Two of these carry a robot's upper arm, one on each side of a pair of air muscles. Inner faces are 72 mm apart, and the muscles swell to 70.

Datum: elbow axis; x towards the shoulder, y across.
- Elbow bearing housing: spigot 62, four M5 on circle 73. Lines enter the shaft from outside near x 110.
- Shoulder block, its end face at x 792: M6 at x 778, y ±16 and ±37, with 6 mm dowels at y ±48.
- Bulkhead: M5 at x 135, y ±11. Shell rib, outside: M5 at x 579, y ±21.
- Outside: three valves at x 222, 304, 386 (M4, 56 apart); a board at x 496 (M3, 112 × 32).
- Bent webs: M4 into both edges every 62 from x 200 to 510.
- Hoses cross near x 714.
- A round cover leaves a radius of 76 about the arm's axis at the shoulder end, and 68 at the elbow.
- Loads: 6,000 N from each muscle; 160 N m at the root, shared by the pair.
- 20 a year.

A long flat bar with many holes from both faces is a job for routed plate: 6061-T6, 12 mm thick, 789 mm from elbow axis to root. Aluminium keeps weight off the shoulder.

The elbow end is a round of 88 mm about the bearing. The shank is 44 mm wide, so the webs fold over it under the round cover. The root spreads to 108 mm for four screws and two dowels. Its outer corner is then √(48² + 54²) = 72 mm from the arm's axis, inside the 76 mm allowed. The dowels take the shear and the screws only clamp. The dowel holes are reamed through rail and block together, with both rails screwed on and a 62 mm bar through their elbow bores, set on the block's centre line: holes routed separately would not line up for pressed pins. Without the bar, the screws' play of 0.3 mm would let the elbow end stray by 0.3 / 37 × 778 = 6 mm.

The section is weakest at x 510, where a 16 mm slot under the board meets two web threads. Half the root moment there gives 80,000 / 2,600 = 31 MPa, and the muscles add 6,000 / 256 = 23 MPa: little for this alloy.

A slot of 30 mm near the root passes the hoses. Screw heads are sunk, and every hole pattern is symmetrical, so one part fits either side until its dowel holes are reamed.

The model, in CadQuery:

```python
"""Arm rail. The origin is on the elbow axis, midway between the two rails; z points outward, and the plate lies from z 36 to 48."""

from math import radians, tan
import cadquery as cq

ARM_LENGTH = 660
BLOCK_D = 88
BLOCK_PCD = 73
BLOCK_PILOT = 62
CHEEK_Z, CHEEK_T = 36, 12
CARRIER_3 = -170
REAR_RIB = 81
BULKHEAD = 525
RAIL_HALF = 22
VALVE_HOLES = 56
BOARD_HOLES = (112, 32)
DRIVE_LONG = 40
THREAD = {2.5: 0.45, 3: 0.5, 4: 0.7, 5: 0.8, 6: 1, 8: 1.25, 10: 1.5, 12: 1.75}  # ISO coarse
CLEAR = {3: 3.4, 4: 4.5, 5: 5.5, 6: 6.6, 8: 9, 10: 11}


def tap(d, depth):
    """Blind tapped holes; the tap drill runs on for three pitches."""
    core, end = (d - THREAD[d]) / 2, -depth - 3 * THREAD[d]
    profile = [(0, 0), (d / 2, 0), (d / 2, -depth), (core, -depth), (core, end), (0, end - core * tan(radians(31)))]
    return cq.Workplane("XY").polyline(profile).close().revolve(360, (0, 0), (0, 1))


OUTSIDE = CHEEK_Z + CHEEK_T
SPIGOT = 2
ANCHOR_Z = DRIVE_LONG - SPIGOT
RAIL_BOLTS, RAIL_BOLT_Z = (-37, -16, 16, 37), ANCHOR_Z + 14
RAIL_PINS, RAIL_PIN_D, RAIL_ROOT = (-48, 48), 6, 54  # two dowels take each rail's shear; the half width of its root
RAIL_L = ARM_LENGTH - CARRIER_3 - ANCHOR_Z - 3
RAIL_SCREWS = [(ARM_LENGTH - CARRIER_3 - RAIL_BOLT_Z, y) for y in RAIL_BOLTS]
RAIL_DOWELS = [(ARM_LENGTH - CARRIER_3 - RAIL_BOLT_Z, y) for y in RAIL_PINS]
BULKHEAD_SCREWS = [(ARM_LENGTH - BULKHEAD, y) for y in (-11, 11)]
REAR_RIB_FEET = (-21, 21)
REAR_RIB_SCREWS = [(ARM_LENGTH - REAR_RIB, y) for y in REAR_RIB_FEET]
RAIL_VALVES, RAIL_BOARD = (222, 304, 386), 496
VALVE_SCREWS = [(v + x, 0) for v in RAIL_VALVES for x in (-VALVE_HOLES / 2, VALVE_HOLES / 2)]
BOARD_POSTS = [(RAIL_BOARD + x * BOARD_HOLES[0] / 2, y * BOARD_HOLES[1] / 2) for x in (-1, 1) for y in (-1, 1)]
ARM_WEB_X, ARM_WEB_PITCH = (190, 520), 62
ARM_WEB_SCREWS = [(ARM_WEB_X[0] + 10 + k * ARM_WEB_PITCH, RAIL_HALF, OUTSIDE - 4.5) for k in range(6)]

side = [(60, 27), (100, 27), (125, RAIL_HALF), (RAIL_L - 260, RAIL_HALF), (RAIL_L - 55, 46), (RAIL_L - 22, RAIL_ROOT), (RAIL_L, RAIL_ROOT)]

# the plate, drawn on its outer face
rail = (
    cq.Workplane("XY", origin=(0, 0, OUTSIDE))
    .circle(BLOCK_D / 2)
    .extrude(-CHEEK_T)
    .polyline([(0, -BLOCK_D / 2), (90, -27), (90, 27), (0, BLOCK_D / 2)])
    .close()
    .extrude(-CHEEK_T)
    .polyline([(x, -y) for x, y in side] + side[::-1])
    .close()
    .extrude(-CHEEK_T)
)

# windows, and the bearing end's pilot and slot
rail = (
    rail.pushPoints([(RAIL_L - 75, 0)])
    .slot2D(96, 30)
    .cutThruAll()
    .pushPoints([(RAIL_BOARD, 0)])
    .slot2D(90, 16)
    .cutThruAll()
    .pushPoints([(0, 0)])
    .hole(BLOCK_PILOT)
    .pushPoints([(112 / 2, 0)])
    .slot2D(112 + 20, 20)
    .cutThruAll()
)

# holes from the outer face
rail = (
    rail.polarArray(BLOCK_PCD / 2, 45, 360, 4)
    .cboreHole(CLEAR[5], 9, 5.5)
    .pushPoints(RAIL_SCREWS)
    .cboreHole(CLEAR[6], 11, 6.5)
    .pushPoints(RAIL_DOWELS)
    .hole(RAIL_PIN_D - 0.02)
    .pushPoints(BULKHEAD_SCREWS)
    .cboreHole(CLEAR[5], 9, 5.5)
    .pushPoints(VALVE_SCREWS)
    .hole(4)
    .pushPoints(BOARD_POSTS)
    .hole(3)
)

# the rear rib's screws, from the inner face
inner_face = cq.Workplane(cq.Plane((0, 0, CHEEK_Z), (1, 0, 0), (0, 0, -1)))
rail = rail.copyWorkplane(inner_face).pushPoints(REAR_RIB_SCREWS).cboreHole(CLEAR[5], 9, 5.5)

# the threads in both edges
for place in ARM_WEB_SCREWS:
    thread = tap(4, 8).translate(place)
    rail = rail.cut(thread).cut(thread.mirror("XZ"))

result = rail
```
